Top cover for a trailer jack's gear housing, outdoors in all weather; 20,000 a year. Datum: spindle axis, heights from the housing's base; x towards the motor.

The joint lies at 45 mm and follows the housing's outline, about 142 × 104 mm. Threads for M4 screws: (-38.5,±39.5), (80.5,-41.5), (47.5,43). Dowels, 4 mm, stand 6 mm proud at (27,-44) and (68,27). The housing's lip, 2 mm high, runs 2.4 to 3.4 mm inside the outline. At (47.5,43) the outline bulges round the screw; there the lip runs straight on, 3.7 to 4.7 mm inward of the screw's axis.

At (50.7,-13.6) the cover holds a countershaft bushing, 12.7 mm outside and 8 mm long, from 55.1 mm up, with 1.2 kN sideways. The main gear, 91.5 mm across, reaches 53.5 mm; its 38 mm hub reaches 59.5 mm and mustn't climb more than 1 mm. The spindle ends at 69 mm and must be reachable with a 9/16 inch socket. A rubber plug closes that opening, gripping a 27 mm hole, 4.5 mm thick.

The countershaft's bushing makes this more than a lid: it must line up with its partner in the housing. Screws in 4.5 mm holes can't do that, so two holes are reamed to slide over the dowels, in the same set-up as the bushing's seat.

Die-cast A380 gives bosses, wells and shape in one shot; the bushing's seat and the dowels' holes are machined afterwards. Walls are 2 mm and the roof 2.5 mm. The roof is flat at 73 mm over the gear's hub and slopes down to both ends, which sheds water.

Round the opening a boss rises 3 mm, so rain runs past the plug. The hole is 27 mm, then opens to 30 mm underneath, which gives the plug's bead an edge to grip. A ring inside ends 0.8 mm above the gear's hub and keeps the gear down.

A groove takes the housing's lip, passing through the bosses so that the seal is unbroken. The M4 heads sit in wells, 6 mm above the joint. Left closed, these wells would hold rain, up to 16 mm deep, and three of the screws stand inside the lip, so water that seeps past their heads could reach the gears. Each well therefore has a slot, 3 mm wide at its floor, out through the nearest long wall, open at the top and down to the head's seat at 51 mm. A film of water can still stay on the seat, so the heads go in on sealant.

The part in FreeCAD (millimetres):

```python
"""Cover."""

from math import copysign, cos, degrees, hypot, radians, sin, tan

import FreeCAD as App
import Part
from FreeCAD import Vector


def polar(r, angle, about=(0, 0)):
    return (about[0] + r * cos(radians(angle)), about[1] + r * sin(radians(angle)))


PIN_FIT = 0.03
MAIN_M = 1.25
MAIN_Z = 72
PINION_Z = 12
COUNTER_ANGLE = -15
COUNTER = polar(MAIN_M * (MAIN_Z + PINION_Z) / 2, COUNTER_ANGLE)
SMALL_BUSH = (9.5, 12.7, 8)
TOWER_H = 39.5
COUNTER_H = 30
END_PLAY = 0.3
SPUR_L = 10
PINION_W = 14.5
SPUR_H = COUNTER_H + END_PLAY
UPPER_BUSH_H = SPUR_H + SPUR_L + PINION_W + END_PLAY
WASHER_T = 2
MAIN_H = TOWER_H + WASHER_T
HUB_D = 38
HUB_L = 18
FLOAT = 0.8  # gap between the gear's hub and the cover's ring
PLAN = [(-54.5, 0, 60), (-46, -46.5, 6), (-4, -52.5, 50), (60, -50.5, 60), (88, -48.5, 6.5),
        (88, 28, 12), (52, 40.7, 40), (-4, 52.5, 40), (-46, 46.5, 6)]  # x, y, corner radius
EAR = [(60, 38, 6), (49.5, 54, 7.5), (37, 44, 6)]  # takes the place of the corner at x = 52, outside the wall
COVER_SCREWS = [(-38.5, -39.5), (-38.5, 39.5), (80.5, -41.5), (47.5, 43)]
DOWELS, DOWEL_D, DOWEL_L = [(27, -44), (68, 27)], 4, 12  # they line the cover's bushing up with the housing's
SEAM_H = 45
ROOF_H = 73
EAVE_H = 53
WALL = 3.5
COVER_WALL = 2
ROOF = 2.5
LIP_H = 2
RIDGE_X = (-30, 37)
EAVE_X = (-54, 88)
PLUG_BOSS_D, PLUG_BOSS_H, ACCESS_D, ACCESS_L = 39, 3, 27, 4.5  # lets a deep socket through
SCREW_SEAT = 6
SCREW_WELL_D = 9
DRAIN_W = 3  # lets rain out of the screws' wells; the heads go in on sealant
M4_BOSS_D = 8


def rod(d, z0, z1, draft, at=(0, 0)):
    """A round feature from z0 to z1; it is d across at z1 and widens toward z0."""
    h = abs(z1 - z0)
    return Part.makeCone(
        d / 2 + h * tan(radians(draft)), d / 2, h, Vector(*at, z0), Vector(0, 0, copysign(1, z1 - z0)))


def reamed(d, depth, at):
    """A blind seat for a dowel, drilled 0.5 deeper."""
    core = DOWEL_D / 2 - 0.1
    points = [(0, 0), (d / 2, 0), (d / 2, depth), (core, depth), (core, depth + 0.5),
              (0, depth + 0.5 + core * tan(radians(31))), (0, 0)]
    profile = Part.Face(Part.makePolygon([Vector(x, 0, z) for x, z in points]))
    return profile.revolve(Vector(0, 0, 0), Vector(0, 0, 1), 360).translated(Vector(*at))


def corner_at(points, i):
    """A corner of an outline and the directions back and ahead from it."""
    corner = Vector(*points[i][:2])
    back = (Vector(*points[i - 1][:2]) - corner).normalize()
    ahead = (Vector(*points[(i + 1) % len(points)][:2]) - corner).normalize()
    return corner, back, ahead


def rounded(points, z=0):
    """A closed outline through (x, y, corner radius)."""
    corners = []
    for i, (_, _, r) in enumerate(points):
        corner, back, ahead = corner_at(points, i)
        corner = corner + Vector(0, 0, z)
        if r:
            half = back.getAngle(ahead) / 2
            start = corner + back * (r / tan(half))
            mid = corner + (back + ahead).normalize() * (r / sin(half) - r)
            end = corner + ahead * (r / tan(half))
            corners.append((start, mid, end))
        else:
            corners.append((corner,))
    edges = []
    for i, corner in enumerate(corners):
        if len(corner) == 3:
            edges.append(Part.Arc(*corner).toShape())
        edges.append(Part.LineSegment(corner[-1], corners[(i + 1) % len(corners)][0]).toShape())
    return Part.Wire(edges)


def drawn_in(points, distance):
    """The points of a counterclockwise outline, moved inward with their corner radii."""
    moved = []
    for i, (_, _, r) in enumerate(points):
        corner, back, ahead = corner_at(points, i)
        inward = copysign(distance, ahead.cross(back).z)  # negative at a hollow corner
        corner = corner + (back + ahead).normalize() * (inward / sin(back.getAngle(ahead) / 2))
        moved.append((corner.x, corner.y, r - inward if r else 0))
    return moved


def outline(inset=0):
    """The head's outline at the seam; inside the walls it runs past the ear."""
    if inset:
        return drawn_in(PLAN, inset)
    return PLAN[:6] + EAR + PLAN[7:]


def side(low, high):
    """The face between two matching edges: a plane, or a cone at a rounded corner."""
    a, b = low.valueAt(low.FirstParameter), low.valueAt(low.LastParameter)
    c, d = high.valueAt(high.LastParameter), high.valueAt(high.FirstParameter)
    if isinstance(low.Curve, Part.Circle):
        angle = degrees(low.LastParameter - low.FirstParameter)
        return Part.LineSegment(a, d).toShape().revolve(low.Curve.Center, low.Curve.Axis, angle)
    return Part.Face(Part.makePolygon([a, b, c, d, a]))


def drafted(points, z0, z1, draft):
    """A profile at z0, drawn in by the draft on its way to z1."""
    start = rounded(points, z0)
    end = rounded(drawn_in(points, abs(z1 - z0) * tan(radians(draft))), z1)
    sides = [side(low, high) for low, high in zip(start.Edges, end.Edges)]
    return Part.Solid(Part.Shell([Part.Face(start), Part.Face(end)] + sides))


def slab(w, l, r, at=(0, 0)):
    x, y = at
    return [(x - w / 2, y - l / 2, r), (x + w / 2, y - l / 2, r),
            (x + w / 2, y + l / 2, r), (x - w / 2, y + l / 2, r)]


def wall_boss(d, z0, z1, at, draft):
    """A boss, d across at its end z1, that runs out into the nearest walls."""
    to_end = at not in (COVER_SCREWS[3], *DOWELS)
    out = [copysign(10, at[0]) * to_end, copysign(10, at[1])]
    root = d + 2 * abs(z1 - z0) * tan(radians(draft))
    return drafted(slab(root + 2 * abs(out[0]), root + 2 * abs(out[1]), root / 2 - 0.5, (at[0] + out[0], at[1] + out[1])), z0, z1, draft)


def drain(w, z0, z1, at, draft):
    """A slot, w across at its end z1, from a well's axis out through the nearest long wall."""
    root = w + 2 * abs(z1 - z0) * tan(radians(draft))
    return drafted(slab(root, 20, 0, (at[0], at[1] + copysign(10, at[1]))), z0, z1, draft)


def upright(points):
    """A rounded profile stood up in the XZ plane."""
    return Part.Face(rounded(points).rotated(Vector(0, 0, 0), Vector(1, 0, 0), 90))


def boss(d, z0, z1, draft, r=1):
    """A free-standing boss, d across at its end z1, with a fillet where it stands on z0."""
    way, root = copysign(1, z1 - z0), d / 2 + abs(z1 - z0) * tan(radians(draft))
    return upright(
        [(0, z0 - way, 0), (root + r + 0.2, z0 - way, 0), (root + r + 0.2, z0, 0), (root, z0, r), (d / 2, z1, 0), (0, z1, 0)]
    ).revolve(Vector(0, 0, 0), Vector(0, 0, 1), 360)


def eaves(body):
    """The edges where a body's roof meets its walls."""
    flat = []
    for f in body.Faces:
        u0, u1, v0, v1 = f.ParameterRange
        if f.normalAt((u0 + u1) / 2, (v0 + v1) / 2).z > 0.5:
            flat.append(f)
    edges = [e for f in flat for e in f.Edges]
    return [e for e in edges if sum(e.isSame(other) for other in edges) == 1]


COUNTER_DEPTH = SMALL_BUSH[2] + 0.3


def roof(inset=0):
    """The cover's side view: flat over the main gear, falling to both ends."""
    fall = [(ROOF_H - EAVE_H) / abs(e - r) for e, r in zip(EAVE_X, RIDGE_X)]
    ridge = [r - s * inset * (hypot(1, f) - 1) / f for r, f, s in zip(RIDGE_X, fall, (-1, 1))]
    top, low = ROOF_H - inset, SEAM_H - 5
    return upright(
        [(ridge[0] - (top - low) / fall[0], low, 0), (ridge[1] + (top - low) / fall[1], low, 0), (ridge[1], top, 8), (ridge[0], top, 8)]
    ).translated(Vector(0, -100, 0)).extrude(Vector(0, 200, 0))


body = drafted(outline(), SEAM_H, ROOF_H + 1, 1).common(roof())
body = body.makeFillet(1.5, eaves(body))
body = body.fuse(rod(PLUG_BOSS_D, ROOF_H, ROOF_H + PLUG_BOSS_H, 15))

room = drafted(outline(COVER_WALL), SEAM_H, ROOF_H, 2).common(roof(ROOF))
room = room.makeFillet(1, eaves(room))
room = room.cut(boss(HUB_D - 2, ROOF_H - ROOF, MAIN_H + HUB_L + FLOAT, 3))  # keeps the main gear down
room = room.cut(rod(SMALL_BUSH[1] + 6, ROOF_H, UPPER_BUSH_H, 3, COUNTER))
for at in COVER_SCREWS:
    room = room.cut(wall_boss(SCREW_WELL_D + 4, ROOF_H, SEAM_H, at, 2))
for at in DOWELS:
    room = room.cut(wall_boss(M4_BOSS_D - 0.5, ROOF_H, SEAM_H, at, 1.5))

# takes the housing's lip through the bosses
groove = drafted(outline(COVER_WALL), SEAM_H, SEAM_H + LIP_H + 0.4, 2).cut(
    drafted(outline(WALL + 0.2), SEAM_H + LIP_H + 0.4, SEAM_H, 5)
)

lip_h = ROOF_H + PLUG_BOSS_H - ACCESS_L
cover = (
    body.cut(room)
    .cut(groove)
    .cut(rod(ACCESS_D + 3, MAIN_H + HUB_L, lip_h, 3))
    .cut(rod(ACCESS_D, ROOF_H + PLUG_BOSS_H, lip_h, 4))
)
for at in COVER_SCREWS:
    cover = cover.cut(rod(SCREW_WELL_D, ROOF_H, SEAM_H + SCREW_SEAT, 2.3, at))
    cover = cover.cut(drain(DRAIN_W, ROOF_H, SEAM_H + SCREW_SEAT, at, 2))
    cover = cover.cut(rod(4.5, SEAM_H + SCREW_SEAT, SEAM_H, 4, at))

cover = cover.cut(Part.makeCylinder(SMALL_BUSH[1] / 2, COUNTER_DEPTH, Vector(*COUNTER, UPPER_BUSH_H)))
for at in DOWELS:
    cover = cover.cut(reamed(DOWEL_D + PIN_FIT, DOWEL_L / 2 + 1, (*at, SEAM_H)))

result = cover.removeSplitter()
Part.show(result)
```
